- One friction face of the slip clutch in a robot arm's joint brake. A hardened steel star is pressed against it, and slips when the brake catches at speed.
- Datum: the outer side of the rear rotor bearing, a 6805 whose inner ring is 28.8 mm across.
- Shaft: 25.01 mm in diameter up to 6.75 mm, then 23.9 mm.
- The star's near face lies at 7.25 mm; its ring is 33 mm across.
- A fixed housing web with a 34 mm hole surrounds the shaft from 0 to 3 mm.
- A spring presses the stack with 370 N. The clutch slips at 2.1 N m, shared by two faces, at up to 3000 rpm.
- The collar turns with the shaft. 60 a year.

Hardened steel slipping on plain steel could seize, so the collar is phosphor bronze, turned from bar.

It has two diameters because it has two jobs. The first 3.5 mm is 27.8 mm across, so it touches only the bearing's inner ring and clears the fixed web. Beyond that it widens to a 33 mm flange, 3.75 mm thick, which matches the star's ring. The flange starts 0.5 mm past the web.

Pressed on as far as the inner ring, the collar also keeps that ring on its seat. If the fit ever crept, the spring's 370 N would rest on the ring at about 4 MPa.

The bore is 24.97 mm, a 0.04 mm press fit that carries this face's half of the torque without a key. It runs 0.5 mm past the step in the shaft, so the star rests on the bronze and never on the shaft's shoulder.

The model, in build123d:

```python
"""Large clutch collar. The brief's datum, the bearing's outer side, lies at z = 7; the star is toward +z."""

from collections import namedtuple
from math import cos, radians, sin, tan
from types import SimpleNamespace as Sizes
from build123d import *

UP, DOWN = (0, 0, 1), (0, 0, -1)
PITCH = {2.5: 0.45, 3: 0.5, 4: 0.7, 5: 0.8, 6: 1, 8: 1.25, 10: 1.5, 12: 1.75, 16: 2}
TAP_DRILL = {2.5: 2.05, 3: 2.5, 4: 3.3, 5: 4.2, 6: 5, 8: 6.8, 10: 8.5, 12: 10.2, 16: 14}
Drilling = namedtuple("Drilling", "at along d depth through thread thread_depth sink counterbore reamed")


def drilled(d, points, depth, along=DOWN, through=True, sink=0, counterbore=None, reamed=False):
    return [Drilling(Vector(p), Vector(along), d, depth, through, 0, 0, sink, counterbore, reamed) for p in points]


def tapped(m, points, depth, along=DOWN, through=False):
    run_out = 0 if through else 3 * PITCH[m]
    return [Drilling(Vector(p), Vector(along), TAP_DRILL[m], depth + run_out, through, m, depth, 0, None, False) for p in points]


def polar(r, angle, z=0):
    return (r * cos(radians(angle)), r * sin(radians(angle)), z)


def circle_of(r, count, z=0, start=0):
    return [polar(r, start + 360 * k / count, z) for k in range(count)]


def level(points, z):
    return [(p[0], p[1], z) for p in points]


SEAT, SLIP, BOND, TIGHT = 0.005, 0.04, 0.03, 0.02  # k6 bearing seat, spigot, glue line, press fit
N7, K6 = 0.02, 0.01  # off the diameter of a bearing's bore in aluminium
PORT_SCREWS = 8
BOARD_T = 1.6
BOARD_RISE = 20
LARGE_PORT = Sizes(name="Large", r=54, bore=48.5, core=46, depth=12, screw=4, screw_l=10, head=8.96)
SMALL_PORT = Sizes(name="Small", r=36, bore=31.5, core=29.5, depth=9, screw=3, screw_l=8, head=6.72)
LARGE = Sizes(name="Large", port=LARGE_PORT, r=58, out=63, reach=75, top=75, rim=45, slant=18, blend=6, room_r=54, sleeve_r=46.5, sleeve_z=-18,
              gear_r=55, gear_z=-33, gear_ring=22, gear_circle=circle_of(51, 12), gear_screw_l=30, out_r=43,
              out_screws=circle_of(38.5, 16, start=11.25), out_screw_l=20, wave_r=30.5, wave_w=10,
              stator_r=42.5, stator_l=27, rotor_r=26, rotor_l=18, web_z=0, web_top=10, bearing="6805", shaft_r=12.5, bearing_r=(37 - N7) / 2, bearing_w=7,
              shaft_bore_r=9, tube_r=8, star_r=26, ring_r=20, post_r=42, post_l=30, board_r=48, plug_r=34, lead_r=33, riser_x=50.5,
              lead_hole=14, wire_d=2.2, clip_r=11.45, clip_t=1.2, friction_r=16.5, spring_w=4, spring_t=0.4, spring_turns=4, spring_free=4,
              brake="Large brake", pin_r=2, pin_play=0.1, solenoid_r=44.5, spoke_angle=23, spoke_blend=6)
SMALL = Sizes(name="Small", port=SMALL_PORT, r=38, out=46.7, reach=53, top=55, rim=31, slant=19, blend=4, room_r=34.5, sleeve_r=29, sleeve_z=-10,
              gear_r=35, gear_z=-22.7, gear_ring=14.5, gear_circle=circle_of(32, 8), gear_screw_l=20, out_r=25.5,
              out_screws=circle_of(22, 8), out_screw_l=16, wave_r=17.5, wave_w=7,
              stator_r=25, stator_l=16, rotor_r=15, rotor_l=11, web_z=-1, web_top=7, bearing="6802", shaft_r=7.5, bearing_r=(24 - K6) / 2, bearing_w=5,
              shaft_bore_r=5.5, tube_r=5, star_r=15, ring_r=12, post_r=26, post_l=15, board_r=31.5, plug_r=22, lead_r=19.5, riser_x=32,
              lead_hole=10, wire_d=1.5, clip_r=6.7, clip_t=1, friction_r=10, spring_w=2.5, spring_t=0.2, spring_turns=5, spring_free=3.5,
              brake="Brake", pin_r=1.5, pin_play=0.05, solenoid_r=25, spoke_angle=23, spoke_blend=2)
POST_ANGLES, BRAKE_ANGLE, LEAD_ANGLE = (60, 180, 300), 130, 220
CLUTCH_GAP = 2.5
FRICTION_WASHER_T = 1
CLIP_PLAY = 0.1
STAR_T = 1.5
STAR_GAP = 0.8
GUIDE_L = 10
GUIDE_SCREWS = circle_of(12, 2, start=90)
GUIDE_DOWELS = circle_of(6, 2, start=90)
GUIDE_DOWEL_D = 4
FLOAT = 0.015
PRELOAD_GAP = 1.8
LARGE.preload, SMALL.preload = Sizes(t=0.4, turns=3, waves=4, free=3.2), Sizes(t=0.25, turns=4, waves=3, free=3)
WAVE_FIT = 0.008
TUBE_WALL = 0.5
TUBE_HUB = 4
TUBE_MOUTH = 1.2
SOLENOID_H = 10
SOLENOID_EAR = 8.5
STAR_RISE = (SOLENOID_H - STAR_T) / 2
GUIDE_AT = Rot(0, 0, BRAKE_ANGLE) * Pos(LARGE.star_r + STAR_GAP + GUIDE_L / 2, 0, LARGE.web_top)


def radial(port, r, z, frame=Location()):
    """Places on a port's screw ring, each with its z pointing outward."""
    return [frame * Rot(0, 0, 360 * (k + 0.5) / PORT_SCREWS) * Pos(r, 0, z) * Rot(0, 90, 0) for k in range(PORT_SCREWS)]


def z_of(at):
    return at.z_axis.direction


def spigot_holes(port, z, wall=None):
    return [h for at in radial(port, port.bore - SLIP, z) for h in tapped(port.screw, [at.position], wall or 2 * port.screw + 0.5, -z_of(at), bool(wall))]


for j in (LARGE, SMALL):
    j.mouth, j.stator_z, j.board_z = 1 - j.out, j.web_z - 2, j.web_top + BOARD_RISE
    j.flange_z, j.star_z, j.post_top = -j.out - j.port.depth, j.web_top + STAR_RISE, j.board_z + BOARD_T + j.post_l
    j.rotor_z, j.tube_top, j.board_flat = j.stator_z - (j.stator_l + j.rotor_l) / 2, j.board_z + BOARD_T + 3, j.riser_x - 3.5
    j.hub_z, j.preload_z, j.track_z = j.flange_z - TUBE_HUB, -j.out - j.bearing_w - PRELOAD_GAP, 3.5 - j.out
    j.tube_z, j.float_r = j.hub_z + TUBE_MOUTH + 0.3, round(j.bearing_r, 1) + FLOAT
    # The joint's output encoder has a reader, which lies under the two screws beside the port; its flat lead takes the bolt hole between them.
    j.reader_way, j.gear_screws = j.gear_circle[0], j.gear_circle[1:]
    j.reader_screws = [j.gear_screws[0], j.gear_screws[-1]]
    j.port_frame = Pos(j.reach, 0, 0) * Rot(0, 90, 0)
    j.rim_plane = Plane(Pos(0, 0, j.rim) * Rot(0, -j.slant, 0))
    j.solenoid = Rot(0, 0, BRAKE_ANGLE) * Pos(j.solenoid_r, 0, j.web_top)
    j.posts = [polar(j.post_r, a) for a in POST_ANGLES]
    j.bores = [(j.gear_r, j.gear_z), (j.stator_r, j.stator_z), (j.stator_r - 2, j.web_z), (j.bearing_r, j.web_z + j.bearing_w), (j.bearing_r - 1.5, j.web_top)]
    j.gear_holes = (tapped(j.port.screw, level(j.gear_screws, j.gear_z), j.gear_screw_l - j.gear_ring + 1.2, UP)
                    + drilled(j.port.screw + 0.5, level([j.reader_way], j.gear_z), j.sleeve_z + 7 - j.gear_z, UP))
    j.web_holes = (tapped(3, level(j.posts, j.web_top), 6) + drilled(j.lead_hole, [polar(j.lead_r, LEAD_ANGLE, j.web_top)], j.web_top - j.stator_z)
                   + tapped(3, [(j.solenoid * Pos(0, s * SOLENOID_EAR)).position for s in (-1, 1)], 4.8))
    j.flange_section = [(j.tube_r - TUBE_WALL, j.hub_z, TUBE_MOUTH), (j.tube_r + 3, j.hub_z, -0.5), (j.tube_r + 3, j.flange_z), (j.port.bore - SLIP, j.flange_z, -0.6),
                        (j.port.bore - SLIP, 3 - j.out, -0.3), (j.out_r, 3 - j.out, -0.4), (j.out_r, -j.out), (j.float_r, -j.out, -0.4), (j.float_r, j.preload_z),
                        (j.tube_r + BOND, j.preload_z, -0.3), (j.tube_r + BOND, j.tube_z), (j.tube_r - TUBE_WALL, j.tube_z)]
    j.flange_holes = drilled(j.port.screw + 0.4, level(j.out_screws, j.flange_z), j.port.depth, UP)
    j.flange_threads = spigot_holes(j.port, -j.out - j.port.depth / 2)
    j.wave_seat, j.rotor_seat, j.star_seat, j.ring_seat = j.shaft_r + 1, j.shaft_r + 1.2, j.shaft_r - 0.5, j.shaft_r - 1
    j.ring_z, j.clip_z = j.board_z - 7, j.star_z + STAR_T + FRICTION_WASHER_T + CLUTCH_GAP
    j.clip_groove = (j.clip_z - CLIP_PLAY, j.clip_z + j.clip_t, j.clip_r)  # DIN 471
    j.collar_z, j.collar_r, j.step_z = j.web_z + j.bearing_w, j.shaft_r + SEAT - TIGHT, j.star_z - 0.5
    j.collar_section = [(j.collar_r, j.collar_z, -0.3), (j.shaft_r + 1.4, j.collar_z), (j.shaft_r + 1.4, j.web_top + 0.5), (j.friction_r, j.web_top + 0.5),
                        (j.friction_r, j.star_z, -0.2), (j.collar_r, j.star_z, -0.2)]
    j.shaft_section = [(j.shaft_bore_r, -j.out - j.bearing_w), (j.shaft_r + SEAT, -j.out - j.bearing_w, -0.4), (j.shaft_r + SEAT, -j.out), (j.wave_seat + WAVE_FIT, -j.out, -0.3),
                       (j.wave_seat + WAVE_FIT, 1 + j.wave_w - j.out), (j.shaft_r + 2.2, 1 + j.wave_w - j.out), (j.shaft_r + 2.2, j.rotor_z), (j.rotor_seat, j.rotor_z),
                       (j.rotor_seat, j.web_z, -0.3), (j.shaft_r + SEAT, j.web_z), (j.shaft_r + SEAT, j.step_z), (j.star_seat - SLIP, j.step_z), (j.star_seat - SLIP, j.ring_z),
                       (j.ring_seat, j.ring_z), (j.ring_seat, j.ring_z + 4.5), (j.shaft_bore_r, j.ring_z + 4.5)]
LARGE.web_holes += (tapped(3, [(GUIDE_AT * Pos(p)).position for p in GUIDE_SCREWS], LARGE.web_top - LARGE.web_z, through=True)
                    + drilled(GUIDE_DOWEL_D, [(GUIDE_AT * Pos(p)).position for p in GUIDE_DOWELS], LARGE.web_top - LARGE.web_z, reamed=True))


def outline(points):
    """The face inside a list of corners."""
    ends = []
    for k, p in enumerate(points):
        here, size = Vector(p[:2]), p[2] if len(p) > 2 else 0
        back, on = ((Vector(q[:2]) - here).normalized() for q in (points[k - 1], points[(k + 1) % len(points)]))
        half = radians(back.get_angle(on)) / 2
        leg = size / tan(half) if size > 0 else -size
        crown = here + (back + on).normalized() * (size / sin(half) - size) if size > 0 else None
        ends.append((here + back * leg, crown, here + on * leg))
    edges = []
    for (start, crown, end), following in zip(ends, ends[1:] + ends[:1]):
        if start != end:
            edges.append(Edge.make_line(start, end) if crown is None else Edge.make_three_point_arc(start, crown, end))
        edges.append(Edge.make_line(end, following[0]))
    face = Face(Wire(edges))
    return face if face.normal_at().Z > 0 else -face


def turn(section, mode=Mode.ADD):
    revolve(Plane.XZ * outline(section), Axis.Z, mode=mode)


def cut_holes(holes):
    tools = []
    for h in holes:
        r = h.d / 2
        if h.thread:
            mouth = [(h.thread / 2, 0), (h.thread / 2, h.thread_depth)] + ([] if h.through else [(r, h.thread_depth), (r, h.depth)])
        elif h.counterbore:
            mouth = [(h.counterbore[0] / 2, 0), (h.counterbore[0] / 2, h.counterbore[1]), (r, h.counterbore[1]), (r, h.depth)]
        else:
            mouth = [(h.sink / 2, 0), (r, h.sink / 2 - r), (r, h.depth)] if h.sink else [(r, 0), (r, h.depth)]
        section = outline([(0, 0), *mouth, (0, h.depth + (0 if h.through else 0.3 * h.d))])
        tools.append(Plane(h.at, z_dir=h.along) * Solid.revolve(Plane.XZ * section, 360, Axis.Z))
    add(tools, mode=Mode.SUBTRACT)


section = LARGE.collar_section
holes = ()

with BuildPart() as piece:
    turn(section)
    if holes:
        cut_holes(holes)

result = piece.part
```
